Design the hand knob that sets and locks an air pressure regulator. Pulled up 4 mm it turns the adjusting screw; pushed down it is locked. Heights count from the shoulder of the fixed neck, where the knob's skirt ends when down.

- Screw: 6 mm square from 24 to 36.4 mm, driven with up to 2 N·m in both positions.
- Neck: 32.8 mm diameter, with a flat crown at 24.5 mm. Thirty teeth 3.3 mm high stand on the crown; their gaps are 1.4 mm wide at the bottom and 3.3 mm at the top.
- Detent: two grooves of 31.5 mm diameter with a 32.4 mm bead between. The lower groove's top edge is at 12.5 mm; the upper groove ends in a square shoulder at 16.75 mm.
- A coloured ring, 34.5 mm across and 3.1 mm high, stands on the shoulder. Hide it when down, show it when up.
- An M42 × 1.5 nut must pass over the fitted knob.
- Unlocking pull: 50 N at most.
- 100,000 a year.

Lock, drive and detent all go into one acetal moulding, since acetal slides well and springs back.

The outside is 40 mm, just under the nut's 40.4 mm thread bore, with eight flutes for grip. Ten pointed ribs, one for every third tooth, reach the crown when the knob is down. A lift of 4 mm clears the 3.3 mm teeth by 0.7 mm. The square socket is deep enough to keep about 7 mm of the screw engaged when lifted.

Two tongues, 6 mm wide and 10 mm long, are cut free by U-shaped slits. Their barbs stand at 15.9 mm radius and ride over the 16.2 mm bead, so each bends 0.3 mm. With a thickness of 2.05 mm and 8.5 mm from barb to root, the strain is 1.5 × 2.05 × 0.3 / 8.5² = 1.3%. Fitting the knob over the 32.8 mm neck takes 0.5 mm, or 2.1%, once. The barbs slope both ways, so they strip off the mould's core. The pull still has to be measured.

The part in CadQuery (millimetres):

```python
"""Knob, drawn pushed down. The neck's shoulder, from which the brief counts heights, is at z = 47.5 (KNOB_Z)."""

import cadquery as cq

CROWN_Z = 72
TEETH = 30
KNOB_Z, KNOB_TOP, KNOB_D, KNOB_TOP_D, FLUTES = 47.5, 87, 40, 37.5, 8
TONGUE_Z, TONGUE_ROOT, TONGUE_W, SLIT = 57, 68, 6, 1
BARB_Z = 60
BARB_R = 15.9
SQUARE_AF = 6


def mirrored(half):
    """The corners of a shape that is symmetric about its v axis."""
    return [*half, *[(-u, v) for u, v in reversed(half)]]


def turned(*profile, angle=360):
    """Revolves corners (radius, height) about the z axis."""
    return cq.Workplane("XZ").polyline(profile).close().revolve(angle, (0, 0, 0), (0, 1, 0))


KNOB_BORE = [(17.75, KNOB_Z), (17.65, 52.5), (16.75, 54), (16.45, KNOB_TOP - 2.5)]

r, top_r, roof = KNOB_D / 2, KNOB_TOP_D / 2, KNOB_BORE[-1][1]
part = turned((0, KNOB_TOP), (top_r, KNOB_TOP), (r - 0.4, 55.5), (r - 0.3, 50.8), (r - 0.05, 50.3), (r, KNOB_Z), *KNOB_BORE, (0, roof))
part = part.faces(">Z").edges().fillet(1.5)
part = part.faces("<Z").edges(cq.selectors.RadiusNthSelector(-1)).fillet(1.2)

flute = (
    cq.Workplane("XZ")
    .polyline(mirrored([(4.2, TONGUE_Z - 0.2), (4.5, KNOB_TOP)]))
    .close()
    .extrude(r)
    .cut(turned((0, TONGUE_Z - 1), (r - 1.1, TONGUE_Z - 1), (top_r - 0.7, KNOB_TOP), (0, KNOB_TOP)))
)
for i in range(FLUTES):
    part = part.cut(flute.rotate((0, 0, 0), (0, 0, 1), i * 360 / FLUTES))

# pointed lock ribs and the socket for the screw's square
part = part.union(turned((0, roof), (6.2, roof), (6, CROWN_Z + 0.5), (0, CROWN_Z + 0.5)))
rib = (
    cq.Workplane("YZ")
    .polyline(mirrored([(0.1, CROWN_Z), (0.55, CROWN_Z + 0.7), (0.7, roof)]))
    .close()
    .extrude(16.9, both=True)
)
for tooth in range(0, TEETH // 2, 3):
    part = part.union(rib.rotate((0, 0, 0), (0, 0, 1), tooth * 360 / TEETH))
socket = (
    cq.Workplane("XY", origin=(0, 0, CROWN_Z))
    .rect(SQUARE_AF + 0.45, SQUARE_AF + 0.45)
    .extrude(roof - CROWN_Z, taper=0.6)
)
part = part.cut(socket)

# two tongues, each with a barb behind its tip that slopes both ways, so that it strips off the core
x = TONGUE_W / 2
slit = mirrored([(x + SLIT, TONGUE_Z), (x + SLIT, TONGUE_ROOT), (x, TONGUE_ROOT), (x, TONGUE_Z + SLIT)])
part = part.cut(cq.Workplane("XZ").polyline(slit).close().extrude(r, both=True))
barb = turned(
    (17, TONGUE_Z + SLIT),
    (16.7, TONGUE_Z + SLIT),
    (BARB_R, BARB_Z - 1.1),
    (BARB_R, BARB_Z),
    (17, BARB_Z + (17 - BARB_R) / 2),
    angle=20,
)
for start in (80, 260):
    part = part.union(barb.rotate((0, 0, 0), (0, 0, 1), start))

result = part
```
